- Four of these close the ends of a glazing robot's chassis tray, left and right at the front and rear: 240 a year.
- Measure x from the machine's middle and z up from the tray's floor.
- Inner edge: welded to an upright chassis plate whose face is at x 74.5.
- Outer edge: welded to the tray's side, inner face at x 420.2. The tray's bottom corner has an inside radius of 9 mm.
- The tray's sides end at z 188.2.
- A cover screws on from outside with M6 at x 150 and x 395, both at z 171.2.
- The front pair stands upright; the rear pair leans by 5.4°.
- It stiffens the tray's open ends and carries the covers. Outdoors.

Everything around this plate is fixed, so what is left to choose is its thickness, how it holds the screws and whether four positions need four parts.

I use flat S355, 6.35 mm thick, laser-cut with no bends. That gives an M6 thread just over one diameter of engagement, so the two holes are tapped in the plate and no nuts are needed behind it. It also welds well to the tray.

The plate is 345.7 × 188.2 mm. Its lower outer corner has a radius of 10 mm, so it clears the tray's 9 mm bend and sits down on the floor. The other corners stay square for the weld.

With plain through threads and no features on either face, the plate can be turned over. One part serves left and right, upright and leaning.

The model, in build123d:

```python
"""Tub wall, drawn lying flat: x from the machine's middle, y up from the tray's floor (the brief's z), thickness along z."""

from math import acos, sin, tan
from build123d import *

T2 = 1.9
T3 = 3.04
T5 = 4.76
T6 = 6.35
T10 = 9.53
BEND_R = {T2: 2.5, T3: 4, T5: 9, T6: 14.5}
TUB_X = 425
TUB_LOW = 137
TUB_TOP = 330
FLOOR = TUB_LOW + T5
SILL_Z = 313
WALL_SCREW_XS = (150, 395)
KEEL_T = T10
WALL_T = T6
COLUMN_X = 65
KEEL_X = COLUMN_X + KEEL_T


def joined(turns):
    """The face inside a row of corners, each (start, middle, end) of its arc, or one point three times."""
    edges = []
    for (a, m, b), (c, _, _) in zip(turns, turns[1:] + turns[:1]):
        if (a - b).length > 1e-6:
            edges.append(Edge.make_three_point_arc(a, m, b))
        if (b - c).length > 1e-6:
            edges.append(Edge.make_line(b, c))
    return Face(Wire(edges))


def outline(*corners):
    """A face through corners (x, y), or (x, y, r) where they are rounded."""
    points, turns = [Vector(c[0], c[1]) for c in corners], []
    for k, (p, corner) in enumerate(zip(points, corners)):
        if len(corner) < 3 or not corner[2]:
            turns.append((p, p, p))
            continue
        a, b = (points[k - 1] - p).normalized(), (points[(k + 1) % len(points)] - p).normalized()
        half, r = acos(a.dot(b)) / 2, corner[2]
        turns.append((p + a * (r / tan(half)), p + (a + b).normalized() * (r / sin(half) - r), p + b * (r / tan(half))))
    return joined(turns)


def holes(points, d):
    """Round holes in the sketch in hand."""
    with Locations(*points):
        Circle(d / 2, mode=Mode.SUBTRACT)


with BuildPart() as wall:
    with BuildSketch():
        add(outline((KEEL_X, 0), (TUB_X - T5, 0, BEND_R[T5] + 1), (TUB_X - T5, TUB_TOP - FLOOR), (KEEL_X, TUB_TOP - FLOOR)))
        holes([(x, SILL_Z - FLOOR) for x in WALL_SCREW_XS], 6)
    extrude(amount=WALL_T)

result = wall.part
```
